On the side without a drive, a drone's camera cradle hangs from a bearing on a fixed 5 mm axle, and this hub joins the bearing to the cradle's sheet-metal hanger. The hanger's outer face is the datum: it has an 11 mm hole on the tilt axis and three M3 clearance holes on a 19 mm circle, and the bearing, 5 x 13 x 4 mm, must end 9.5 mm outside it. A retaining ring 9.8 mm across sits on the axle just inboard of the bearing and must turn free. The hub carries half of 14 N, swings through 180°, and is made 30 times a year.

Seven newtons is little for this bearing, so the hub's task is to hold it square and in place. It is a round part with one precise seat: I turn it from 6061 bar, then drill and tap it.

The body is 25 mm in diameter and 9.5 mm long. The seat is bored from the outer face, 4 mm deep and 12.99 mm across, a light press on the 13 mm ring, with a small lead-in.

Behind it an 11 mm hole goes right through. That leaves a 1 mm shoulder for the outer ring to stop against, and 0.6 mm all round the retaining ring. Three M3 threads run the full length on the 19 mm circle, with 1.5 mm of metal between each thread and the seat, and as much to the outside.

The part in OpenSCAD (millimetres):

```openscad
// Tilt hub.

$fn = 96;

eps = 0.01;

M3 = 3;
TILT_BEARING = [5, 7.6, 13, 4];
TILT_HUB_D = 25;
TILT_HUB_PCD = 19;
TILT_HUB_LENGTH = 9.5;
TILT_HUB_LIP = 11;
TILT_SEAT = TILT_BEARING[2] - 0.01;
TILT_SEAT_CHAMFER = 0.3;

module on_circle(pcd, count, start = 0) {
    for (k = [0 : count - 1])
        rotate([0, 0, start + 360 * k / count])
            translate([pcd / 2, 0, 0])
                children();
}

module tilt_hub_body() {
    shoulder = TILT_HUB_LENGTH - TILT_BEARING[3];
    rotate_extrude()
        polygon([
            [TILT_HUB_LIP / 2, 0],
            [TILT_HUB_D / 2, 0],
            [TILT_HUB_D / 2, TILT_HUB_LENGTH],
            [TILT_SEAT / 2 + TILT_SEAT_CHAMFER, TILT_HUB_LENGTH],
            [TILT_SEAT / 2, TILT_HUB_LENGTH - TILT_SEAT_CHAMFER],
            [TILT_SEAT / 2, shoulder],
            [TILT_HUB_LIP / 2, shoulder]
        ]);
}

module tilt_hub() {
    difference() {
        tilt_hub_body();
        on_circle(TILT_HUB_PCD, 3, -90)
            translate([0, 0, -eps])
                cylinder(d = M3, h = TILT_HUB_LENGTH + 2 * eps);
    }
}

tilt_hub();
```
